Two jaws of a robot gripper must open and close in step. A pinion in the middle of a hollow beam couples two racks, one below it and one above, each tied to one jaw. Design the rack. One design serves both places.

Datum: the pinion's centre, jaws spread.
- Pinion: module 1, 18 teeth, 20°, 16 mm wide.
- Beam: 30 mm high and 70 mm wide inside. The rack may slide on its wall.
- Jaw link: its face is 175 mm out. Two M4 screws come through it, 4 mm either side of the middle and 11.4 mm from the pinion's centre in height, and reach 10 mm into the rack.
- Screw tips may stand slightly proud of the lower wall, on the middle line, at 0, 60 and 120 mm.

Each jaw moves 25 mm inward. If one jaw touches first, the teeth carry 640 N. The run is 600 a year.

The beam's wall backs the rack, so it needs no guide of its own. From the teeth's tips, 8 mm out, the rack reaches to its back at 14.8 mm, against the wall at 15 mm. That fixes the height at 6.8 mm.

It is sawn from C45 flat bar, 16 mm wide like the pinion. The back is grooved and ground, since it slides.

**Teeth.** Fourteen gaps run from 6 mm behind the pinion's centre to 35 mm ahead, enough for 25 mm of travel. With 640 N at a tooth's tip, the root sees 6 x 640 x 2.25 / (16 x 2.38²) = 95 MPa.

**Groove.** It is 7 mm wide and 1 mm deep, and clears the screw tips over the whole stroke. It stops 25 mm before the link's end, where the metal is needed round the threads.

**End.** Two M4 threads, 11.5 mm deep, take the link's screws. They leave 1.4 mm above and below, the thinnest wall of the part. Only the teeth's tips are thinner, at 0.74 mm.

The model, in CadQuery:

```python
"""Rack, as it lies below the pinion. Its back slides on the inside of the beam.

The pitch line is z = 0. With the jaws spread, the pinion's centre is at x = 0, z = 9.
"""

import math
import cadquery as cq

JAW_END = 175
RACK_MODULE = 1
RACK_W = 16
RACK_H = 6.8
RACK_TIP = -9
RACK_GAPS = range(-2, 12)
PITCH = {3: 0.5, 4: 0.7, 5: 0.8, 6: 1, 8: 1.25, 10: 1.5, 12: 1.75, 16: 2}
CORE = {3: 2.5, 4: 3.3, 5: 4.2, 6: 5, 8: 6.8, 10: 8.5, 12: 10.2, 16: 14}


def tan(degrees):
    return math.tan(math.radians(degrees))


RACK_PITCH = math.pi * RACK_MODULE
RACK_BACKLASH = 0.1
RACK_SCREWS = [(-RACK_W / 4, 0), (RACK_W / 4, 0)]

half = lambda z: (RACK_PITCH + 2 * RACK_BACKLASH) / 4 + z * tan(20)
root = -1.25 * RACK_MODULE

profile = [(RACK_TIP, RACK_MODULE - RACK_H), (RACK_TIP, RACK_MODULE)]
for k in RACK_GAPS:
    x = k * RACK_PITCH
    profile += [
        (x - half(RACK_MODULE), RACK_MODULE),
        (x - half(root), root),
        (x + half(root), root),
        (x + half(RACK_MODULE), RACK_MODULE),
    ]
profile += [(JAW_END, RACK_MODULE), (JAW_END, RACK_MODULE - RACK_H)]

rack = cq.Workplane("XZ").polyline(profile).close().extrude(RACK_W / 2, both=True)

# the tips of the screws in the beam's lower wall run in it
groove = (
    cq.Workplane("XY", origin=(68, 0, RACK_MODULE - RACK_H))
    .slot2D(164, 7)
    .extrude(1)
)
rack = rack.cut(groove)

# Tapped holes; a blind one is drilled three pitches deeper.
rack = (
    rack.copyWorkplane(cq.Workplane("YZ", origin=(JAW_END, 0, RACK_MODULE - RACK_H / 2)))
    .pushPoints(RACK_SCREWS)
    .hole(4, 11.5)
    .pushPoints(RACK_SCREWS)
    .hole(CORE[4], 11.5 + 3 * PITCH[4])
)

result = rack
```
